When a component tape advances, its clear cover film must be peeled off. This gear and a sprung one above it grip the film between their teeth and pull it back.
- The lane is 8.4 mm wide between its walls; the film is 5.4 mm wide and may wander a little.
- The gear turns on a fixed steel axle of 3.94 mm.
- The upper gear has 18 teeth of module 0.5, and its axis is 9 mm above. It presses down with 2 N, so that the film slips once it is taut.
- A worm drives from below: module 0.5, one start, 6 mm pitch diameter, axis 7.5 mm under the gear's. It turns three times for each 4 mm step of the tape, and the film must be drawn slightly further than that.
- Dry running; stall load about 35 N at the teeth.
- 900 a year.

The two axis distances both lead to 18 teeth of module 0.5, a 9 mm pitch circle. Three turns of the worm then move the gear by 60°, or 4.7 mm at the pitch circle. That is a little more than the tape's 4 mm, so the film is always drawn taut.

I make it 8.1 mm wide, nearly the full lane. The walls then keep it in place with 0.3 mm of play in all, without hub or washers, and the film can wander without leaving the teeth.

The bore is reamed to 4.00 mm for the axle. 1.9 mm of metal is left between bore and tooth root, plenty for 35 N.

Brass runs dry on steel and hobs cleanly. The blank is turned and reamed, and the teeth are then hobbed straight across. One end of the bore has a 0.3 mm chamfer, so that the gear drops over the axle easily. Tumbling takes off burrs that would cut the film.

CAD program (FreeCAD, mm):

```python
"""Peel gear. Draws the cover film between its teeth and the pinch gear's, a little further than each step of the tape."""

import math
import FreeCAD as App
import Part
from FreeCAD import Vector

LANE_GAP = 8.4
MODULE = 0.5
PEEL_TEETH = 18

GEAR_BORE = 4
PEEL_W = LANE_GAP - 0.3
LEAD_IN = 0.3
BACKLASH = 0.08


def gear_outline(teeth, z):
    """Involute teeth at 20 degrees, one of them on +x."""
    pitch_r = MODULE * teeth / 2
    base_r = pitch_r * math.cos(math.radians(20))

    def involute(r):
        angle = math.acos(min(base_r / r, 1))
        return math.tan(angle) - angle

    flank = [(r, (math.pi * MODULE / 2 - BACKLASH) / (2 * pitch_r) + involute(pitch_r) - involute(r)) for r in (pitch_r + MODULE * k for k in (-1.25, -0.5, 0.2, 1))]
    tooth = [(r, -a) for r, a in flank] + flank[::-1]
    points = [Vector(r * math.cos(a + k * math.tau / teeth), r * math.sin(a + k * math.tau / teeth), z) for k in range(teeth) for r, a in tooth]
    return Part.Face(Part.makePolygon(points + points[:1]))


width = PEEL_W
d = GEAR_BORE

gear = gear_outline(PEEL_TEETH, -width / 2).extrude(Vector(0, 0, width))
gear = gear.cut(Part.makeCylinder(d / 2, width + 2, Vector(0, 0, -width / 2 - 1)))
bore_edges = [e for e in gear.Edges if isinstance(e.Curve, Part.Circle) and e.CenterOfMass.z > 0]
gear = gear.makeChamfer(LEAD_IN, bore_edges)

result = gear
Part.show(result)
```
